Round the foot of a robot arm a bundle of hoses, 72 mm thick, rolls back and forth in an open basket as the arm turns. I need the piece that forms the basket's side rings and keeps the bundle in.

Take the basket's axis and its floor as datum. Eight flat uprights, 40 mm wide, stand 45 degrees apart with their outer faces 612 mm from the axis. Six are screwed to the floor. Two neighbours, 6 mm thick like the rest, are not; they hang from a flat hoop that joins the tops of all eight, 290 mm up. The rings go round the outside of them, one starting 4 mm above the floor and one 112 mm. Stay within 640 mm of the axis. Allow for 100 N pushing outward anywhere between two uprights. It is indoors, with some drilling dust. We build six machines a year with two rings each; tell me how many pieces make a ring.

The ring has to lie on eight uprights at 612 mm and resist a 100 N push between them. I make it from S235 strip, 4 x 44 mm, laser-cut, rolled to an inside radius of 612 mm, welded on and painted.

Each piece is a half ring. Its flat length is π x 614 = 1,929 mm, where a full ring would need a strip nearly 3.9 m long. A half ring runs from the middle of one upright to the middle of the opposite one, so both joints have steel behind them. That makes four pieces a machine, 24 a year.

Between uprights the span is about 481 mm. Taken as a straight strip with fixed ends, 100 N at mid-span bends it 1.2 mm and stresses it to 100 x 481 / 8 / 117 = 51 MPa, well inside S235. The two uprights that are not screwed down give less hold. If the strip had to bridge their three bays alone, 1,442 mm, the same sum would give 100 x 1,442 / 8 / 117 = 154 MPa, still inside S235's 235 MPa. The hoop keeps the bend small: with all 100 N on one of these uprights at the lower ring, 264 mm under the hoop, the upright bends 100 x 264³ / (3 x 210,000 x 720) = 4 mm. The outside comes to 616 mm, clear of the 640 limit. The smooth inner face has no holes or lips to catch a hose. But the bundle can bulge into the 64 mm between the two rings, and would chafe on the square edges that the laser leaves. So I round both long inner edges to 1 mm, while the strip is still flat.

CAD program (CadQuery, mm):

```python
"""Basket band, a half ring about the basket's axis Z. Z = 0 is its lower edge, which sits 4 or 112 mm above the basket's floor."""

import cadquery as cq

BASKET_R = 612
BASKET_T = 4
BAND_H = 44
EDGE_R = 1  # on the long inner edges, where the bundle rubs

result = (
    cq.Workplane("XZ")
    .moveTo(BASKET_R, 0)
    .rect(BASKET_T, BAND_H, centered=False)
    .revolve(180, (0, 0, 0), (0, 1, 0))
    .edges("%CIRCLE")
    .edges(cq.selectors.RadiusNthSelector(0))
    .fillet(EDGE_R)
)
```
